- Passes torque from a gearmotor's shaft to a wheel hub that has its own bearings. It must not pass side load when the two axes are slightly apart.
- Datum: the motor's face; lengths run outward.
- Shaft: 8 mm with two flats, 6 mm across, from 2.5 to 20 mm. The motor's boss ends at 2 mm.
- Hub: 15 mm outside, 9 mm bore, with two opposite dogs 4.94 mm wide, from 12 to 15.5 mm. The shaft's end runs free in that bore, so the axes may be up to 0.5 mm apart.
- Room: 17.5 mm bore round it.
- Torque: 2.6 N m rated, 4.4 N m peak, both ways, at up to 253 rpm.
- Greased once, shielded from grit.
- 400 a year, fitted blind: the hub is turned until it drops in.

Two sliding fits at right angles free the hub from the shaft's position. This is an Oldham slider in one piece: a window with flat sides slides along the shaft's flats, and a groove across the outer end slides along the hub's dogs. Both have 0.06 mm of play.

The body is 16 mm across and 12 mm long, leaving 0.75 mm round it and 0.5 mm before the hub. The window is 11 mm long, enough for the half millimetre of offset, with 2.5 mm of wall beyond each end. The groove is 3.7 mm deep, and its chamfered mouth helps the dogs drop in.

At 4.4 N m the shaft's flats press hardest, at their edges: 3 x 4,400 / (2 x 2.65² x 8.3) = 113 MPa. Greased phosphor bronze should bear that briefly against steel; wear is to be tested. Slugs are turned and drilled from bar, then window and groove are milled in one set-up, so that they stand square to each other.

CAD program (OpenSCAD, mm):

```openscad
// Coupling. Oldham slider: it floats one way on the flats of the motor's shaft and the other way on the hub's dogs, and so passes torque only; z = 0 is its inner end, 3 mm out from the motor's face

$fn = 96;
eps = 0.01;

SHAFT_FLATS = 6;
LEAD_IN = 0.4;
COUPLING_D = 16;
COUPLING_L = 12;
COUPLING_PLAY = 0.06;
WINDOW_L = 11;
WINDOW_R = 2.5;
GROOVE_W = 5;
GROOVE_DEPTH = 3.7;

module body() {
    rotate_extrude()
        polygon([
            [0, 0],
            [COUPLING_D / 2 - LEAD_IN, 0],
            [COUPLING_D / 2, LEAD_IN],
            [COUPLING_D / 2, COUPLING_L - LEAD_IN],
            [COUPLING_D / 2 - LEAD_IN, COUPLING_L],
            [0, COUPLING_L]
        ]);
}

module window() {
    translate([0, 0, -eps])
        linear_extrude(COUPLING_L + 2 * eps)
            offset(r = WINDOW_R)
                square([WINDOW_L - 2 * WINDOW_R, SHAFT_FLATS + COUPLING_PLAY - 2 * WINDOW_R], center = true);
}

module groove() {
    flank = [
        [GROOVE_W / 2, COUPLING_L - GROOVE_DEPTH],
        [GROOVE_W / 2, COUPLING_L - LEAD_IN],
        [GROOVE_W / 2 + LEAD_IN, COUPLING_L],
        [GROOVE_W / 2 + LEAD_IN, COUPLING_L + eps]
    ];
    rotate([90, 0, 0])
        linear_extrude(2 * COUPLING_D, center = true)
            polygon(concat(flank, [for (i = [len(flank) - 1 : -1 : 0]) [-flank[i][0], flank[i][1]]]));
}

difference() {
    body();
    window();
    groove();
}
```
